This is the floor of a survey drone's body, used in rain, 100 a year. From its centre, nose to −y, it takes M3 screws at (±70, ±60), (±40, ±20), (±40, ±62) and (±82, ±20); 2.9 mm tapping screws at (±20, 91) and, on each side, ±45 along and 99.5 out; M3 damper studs at (±52, ±62) and (±65, ±38); M6 aerials at (±88, 45) and (±33, 90); a 10.2 mm socket at (0, 90.5); and a radio, 28 x 31 mm, shedding 6 W at (−82, 0). Along each diagonal (x outward, y anticlockwise) come M3 screws at x 123 and 137, y ±14; 3 mm dowels at (130, ±14); M4 leg screws at x 118.5 and 131.5, y ±5; a 6 mm hinge pin at (153.5, −15) and an 8 mm lock bush at (147, 17), which together pull 940 N outward, while each leg lands with 320 N and the dampers share 580 N.

The corners carry the heavy loads and the middle mostly carries electronics, so metal goes where the loads are. The plate is milled from 5 mm 6061-T6 and anodised. Four ears reach 160 mm along the diagonals and keep their full thickness: 940 N on one 6 mm hole gives 940 / (6 x 5) = 31 MPa.

Between the ears, pockets leave a 1.2 mm web. Ribs 2 mm thick at ±20 and ±62, both ways, and a 4.5 mm rim stiffen it. Each screw and damper stud in this field gets an 8 mm boss of full height, and the damper holes are threaded through it. Under the radio the pocket is only 0.8 mm deep, so 4.2 mm of aluminium spreads the heat and the recess holds a thermal pad.

Pockets that face up would hold water, so 2 mm weep holes drain them. Dowel, hinge and bush holes are made in the same plate, which sets each arm's lock to its pivot.

CAD program (CadQuery, mm):

```python
"""Bottom plate."""

import math
import cadquery as cq

CORNERS = (-135, -45, 45, 135)
BOTTOM_T = 5
CLEAR = {2: 2.4, 2.5: 2.9, 3: 3.4, 4: 4.5, 6: 6.6}  # clearance holes
LEAD_IN = 0.4
BODY_HALF, EAR_X, EAR_HALF, EAR_R = 106, 160, 22.5, 6
PIVOT = (153.5, -15)
LOCK = (147, 17)
CORNER_SCREWS = [(x, y) for x in (123, 137) for y in (-14, 14)]
SOCKET_SCREWS = [(x, y) for x in (118.5, 131.5) for y in (-5, 5)]  # M4
DOWELS = [(130, -14), (130, 14)]
DOWEL = (3, 10)
PILLAR_AT = (70, 60)
POCKET_R = 2.2
WEB_T, RIM, RIBS, RIB_T, BOSS_D, CORNER_SEAT_X = 1.2, 4.5, (20, 62), 2, 8, 114
WEEP_D, WEEP_PITCH, WEEP_CORNER, WEEP_RADIO = 2, 41, 74, (-99, 0)  # one in each pocket of the floor
WALL_SCREW, BRACE_SCREW = (45, -99.5), (RIBS[0], -91)
DAMPER_AT = ((52, 62), (65, 38))
PIVOT_D = 6
BUSH_OD = 8
HEAT_PAD = (1, 0.8)
AUTOPILOT_Y = -41
MOUNT_AT = (40, 21)
RADIO_X = 82
AERIAL_STUD = (6, 8)
AERIAL_AT = ((88, 45), (33, 90))
M8_AT = (0, 90.5)
M8_HOLE = 10.2


def turned(x, y, angle):
    c, s = math.cos(math.radians(angle)), math.sin(math.radians(angle))
    return (x * c - y * s, x * s + y * c)


def round_corners(spots):
    return [turned(x, y, a) for a in CORNERS for x, y in spots]


def quartet(x, y, at=(0, 0)):
    return [(at[0] + i * x, at[1] + j * y) for i in (-1, 1) for j in (-1, 1)]


def pocketed(sketch, r):
    """The fields of a sketch as a cutter of radius r leaves them."""
    fields = []
    for face in sketch.faces().vals():
        try:
            (core,) = face.outerWire().offset2D(-r)
            (field,) = core.offset2D(r)
            fields.append(field)
        except (RuntimeError, ValueError):
            pass  # too small to take the cutter
    return fields


def layer(wires, z0, z1):
    """Extrudes outlines between two heights."""
    return cq.Workplane("XY").newObject(wires).toPending().extrude(z1 - z0).translate((0, 0, z0))


PILLARS = quartet(*PILLAR_AT)
DAMPERS = [spot for at in DAMPER_AT for spot in quartet(*at)]
WALL_SCREWS = [(-WALL_SCREW[0], WALL_SCREW[1]), WALL_SCREW]
ALL_WALL_SCREWS = [turned(*spot, a) for a in (0, 90, 180, 270) for spot in WALL_SCREWS]
BRACE_SCREWS = [(-BRACE_SCREW[0], BRACE_SCREW[1]), BRACE_SCREW]
REAR_SCREWS = [turned(*spot, 180) for spot in BRACE_SCREWS]
AUTOPILOT_SCREWS = quartet(*MOUNT_AT, (0, AUTOPILOT_Y))
BOARD_SCREWS = quartet(*MOUNT_AT, (0, -AUTOPILOT_Y))
RADIO_SCREWS = quartet(RADIO_X, RIBS[0])
AERIALS = [(way * x, y) for way in (-1, 1) for x, y in AERIAL_AT]
WEEPS = [WEEP_RADIO, *quartet(WEEP_CORNER, WEEP_CORNER), *[(i * WEEP_PITCH, j * WEEP_PITCH) for i in range(-2, 3) for j in range(-2, 3) if abs(i) + abs(j) < 4 and (i, j) != (-2, 0)]]


def plate_outline():
    neck = BODY_HALF * math.sqrt(2) - EAR_HALF
    return round_corners([(neck, -EAR_HALF), (EAR_X, -EAR_HALF), (EAR_X, EAR_HALF), (neck, EAR_HALF)])


screws = PILLARS + ALL_WALL_SCREWS + REAR_SCREWS + AUTOPILOT_SCREWS + BOARD_SCREWS + RADIO_SCREWS
corner_seats = [cq.Location((*turned(EAR_X, 0, a), 0), (0, 0, 1), a) for a in CORNERS]
fields = (
    cq.Sketch()
    .rect(2 * (BODY_HALF - RIM), 2 * (BODY_HALF - RIM))
    .push([(0, way * rib) for rib in RIBS for way in (-1, 1)])
    .rect(2 * BODY_HALF, RIB_T, mode="s")
    .push([(way * rib, 0) for rib in RIBS for way in (-1, 1)])
    .rect(RIB_T, 2 * BODY_HALF, mode="s")
    .push(corner_seats)
    .rect(2 * (EAR_X - CORNER_SEAT_X), 4 * EAR_HALF, mode="s")
    .push(DAMPERS + screws)
    .circle(BOSS_D / 2, mode="s")
    .reset()
    .clean()
)
under_radio, *others = sorted(
    pocketed(fields, POCKET_R),
    key=lambda w: (cq.Face.makeFromWires(w).Center() - cq.Vector(-RADIO_X, 0, 0)).Length,
)

plate = (
    cq.Workplane("XY")
    .polyline(plate_outline())
    .close()
    .extrude(BOTTOM_T)
    .edges("|Z")
    .fillet(EAR_R)
    .cut(layer(others, WEB_T, BOTTOM_T))
    .cut(layer([under_radio], BOTTOM_T - HEAT_PAD[1], BOTTOM_T))
)
for d, spots in (
    (CLEAR[3], round_corners(CORNER_SCREWS) + screws),
    (CLEAR[4], round_corners(SOCKET_SCREWS)),
    (DOWEL[0], round_corners(DOWELS)),
    (CLEAR[AERIAL_STUD[0]], AERIALS),
    (WEEP_D, WEEPS),
    (3, DAMPERS),
    (M8_HOLE, [M8_AT]),
):
    plate = plate.cut(cq.Workplane("XY").pushPoints(spots).circle(d / 2).extrude(BOTTOM_T))

result = (
    plate.faces(">Z")
    .workplane(origin=(0, 0, BOTTOM_T))
    .pushPoints(round_corners([PIVOT]))
    .cskHole(PIVOT_D, PIVOT_D + 2 * LEAD_IN, 90)
    .pushPoints(round_corners([LOCK]))
    .cskHole(BUSH_OD, BUSH_OD + 2 * LEAD_IN, 90)
)
```
